- Job: the first pinion of a servo's gear train, on the motor's shaft.
- Motor shaft: 1.2 mm in diameter with a flat 0.15 mm deep. The flatted length runs from 0.3 to 2.7 mm above the motor's mounting face, which is the datum. The motor's small bearings must not take a pressing force.
- Mate: a steel wheel at 7.95 mm centres with 45 teeth, module 0.3, 20° pressure angle, profile shift −0.6. Its 1 mm face lies from 1.4 to 2.4 mm and can float 0.1 mm down and 0.3 mm up.
- Reduction: at least 5.5.
- Room: a hole 3.7 mm in diameter, 3 mm high.
- Duty: 33 mN·m at stall, 31,400 rpm unloaded, greased, 10,000 a year.

Eight teeth give 5.6:1; nine would give only 5:1. With so few teeth a 20° hob undercuts the roots unless the profile is shifted by at least 0.53. I use +0.6, which also helps the thin rim: 0.4 mm of steel remains between root and bore.

The tip diameter is 3.24 mm, 0.23 mm clear all round in its hole. A length of 2.4 mm covers the wheel's whole face, even when the wheel floats to its highest place.

The bore is a D, 0.02 mm larger than the shaft. The flat takes the torque, and retaining compound holds the pinion along the shaft, so nothing is pressed against the motor's bearings.

It is turned from 420 stainless steel, broached for the D, hobbed and hardened. The upper edge has a 0.1 mm chamfer.

The part in OpenSCAD (millimetres):

```openscad
/*
Motor pinion. Driven by the flat; retaining compound holds it along the shaft.

z = 0 is its lower end, 0.3 mm above the motor's mounting face.
*/

$fn = 96;
eps = 0.01;

MODULE = 0.3;
TEETH = 8;
SHIFT = 0.6;
ADDENDUM = 0.8;
PRESSURE = 20;
BACKLASH = 0.025;  // comes off each tooth
HOB_CORNER = 0.25;
MOTOR_PINION_L = 2.4;
BREAK = 0.1;
MOTOR_SHAFT_D = 1.2;
MOTOR_FLAT = 0.15;
BOND_GAP = 0.02;
SPLINE_STEPS = 6;  // facets between two points of a flank

tip_radius = MODULE * (TEETH / 2 + SHIFT + ADDENDUM);
root_radius = MODULE * (TEETH / 2 + SHIFT - 1.25);

function at(radius, angle) = radius * [cos(angle), sin(angle)];

// A smooth cubic through points, spaced by their chords
function distance_to(p, i) = i == 0 ? 0 : distance_to(p, i - 1) + norm(p[i] - p[i - 1]);

// The slope at point a of the cubic through four points
function end_slope(p, t, a, b, c, d) =
    let (
        ab = (p[b] - p[a]) / (t[b] - t[a]),
        bc = (p[c] - p[b]) / (t[c] - t[b]),
        cd = (p[d] - p[c]) / (t[d] - t[c]),
        abc = (bc - ab) / (t[c] - t[a]),
        bcd = (cd - bc) / (t[d] - t[b]),
        abcd = (bcd - abc) / (t[d] - t[a])
    )
    ab + abc * (t[a] - t[b]) + abcd * (t[a] - t[b]) * (t[a] - t[c]);

// Relaxes the inner slopes until the curvature is continuous
function relax(p, t, m, rounds = 24) =
    rounds == 0 ? m :
    let (last = len(p) - 1)
    relax(p, t, [
        for (i = [0 : last])
            i == 0 || i == last ? m[i] :
            let (before = t[i] - t[i - 1], after = t[i + 1] - t[i])
            (3 * (after / before * (p[i] - p[i - 1]) + before / after * (p[i + 1] - p[i]))
                - after * m[i - 1] - before * m[i + 1]) / (2 * (before + after))
    ], rounds - 1);

function spline(p) =
    let (
        n = len(p) - 1,
        t = [for (i = [0 : n]) distance_to(p, i)],
        first = end_slope(p, t, 0, 1, 2, 3),
        final = end_slope(p, t, n, n - 1, n - 2, n - 3),
        m = relax(p, t, [for (i = [0 : n]) i == n ? final : first])
    )
    [
        for (i = [0 : n - 1], k = [0 : SPLINE_STEPS - 1])
            let (u = k / SPLINE_STEPS, v = 1 - u, h = t[i + 1] - t[i])
            (1 + 2 * u) * v * v * p[i] + u * v * v * h * m[i]
                + (3 - 2 * u) * u * u * p[i + 1] - u * u * v * h * m[i + 1],
        p[n]
    ];

// [radius, half the tooth's angle] from the root circle out to a radius:
// the fillet that the hob's corner leaves, then the involute.
function flank(outer) =
    let (
        pitch = MODULE * TEETH / 2,
        corner = HOB_CORNER * MODULE,
        half = MODULE * (PI / 4 + SHIFT * tan(PRESSURE)) - BACKLASH / 2,
        deep = pitch - root_radius - corner,
        aside = half + deep * tan(PRESSURE) + corner / cos(PRESSURE),
        fillet = [
            for (lean = [0, 20, 40, 58])
                let (
                    across = deep * tan(lean) + corner * sin(lean),
                    up = pitch - deep - corner * cos(lean)
                )
                [norm([across, up]),
                 (aside + deep * tan(lean)) / pitch * 180 / PI - atan2(across, up)]
        ],
        base = pitch * cos(PRESSURE),
        start = max(base, fillet[3][0]),
        involute = [
            for (k = [1 : 4])
                let (radius = start + (outer - start) * k / 4, roll = acos(base / radius))
                [radius,
                 (half / pitch + tan(PRESSURE) - tan(roll)) * 180 / PI - PRESSURE + roll]
        ]
    )
    concat(fillet, involute);

// A spur gear's outline out to a radius, with a tooth on +x.
module toothed(outer) {
    pitch = 360 / TEETH;
    side = spline([for (f = flank(outer)) at(f[0], f[1])]);
    tooth = [
        for (p = side) [p[0], -p[1]],
        for (i = [len(side) - 1 : -1 : 0]) side[i],
        at(root_radius, pitch / 2)
    ];
    polygon([
        for (k = [0 : TEETH - 1], p = tooth)
            let (a = k * pitch)
            [p[0] * cos(a) - p[1] * sin(a), p[0] * sin(a) + p[1] * cos(a)]
    ]);
}

// The section of the motor's D shaft, and of the hole that takes it.
module flatted(diameter) {
    intersection() {
        circle(d = diameter);
        translate([-diameter / 2 - MOTOR_FLAT, -diameter])
            square([diameter, 2 * diameter]);
    }
}

module blank() {
    rotate_extrude()
        polygon([
            [0, 0],
            [tip_radius, 0],
            [tip_radius, MOTOR_PINION_L - BREAK],
            [tip_radius - BREAK, MOTOR_PINION_L],
            [0, MOTOR_PINION_L]
        ]);
}

difference() {
    intersection() {
        blank();
        translate([0, 0, -eps])
            linear_extrude(MOTOR_PINION_L + 2 * eps)
                toothed(tip_radius + MODULE / 20);
    }
    translate([0, 0, -eps])
        linear_extrude(MOTOR_PINION_L + 2 * eps)
            flatted(MOTOR_SHAFT_D + BOND_GAP);
}
```
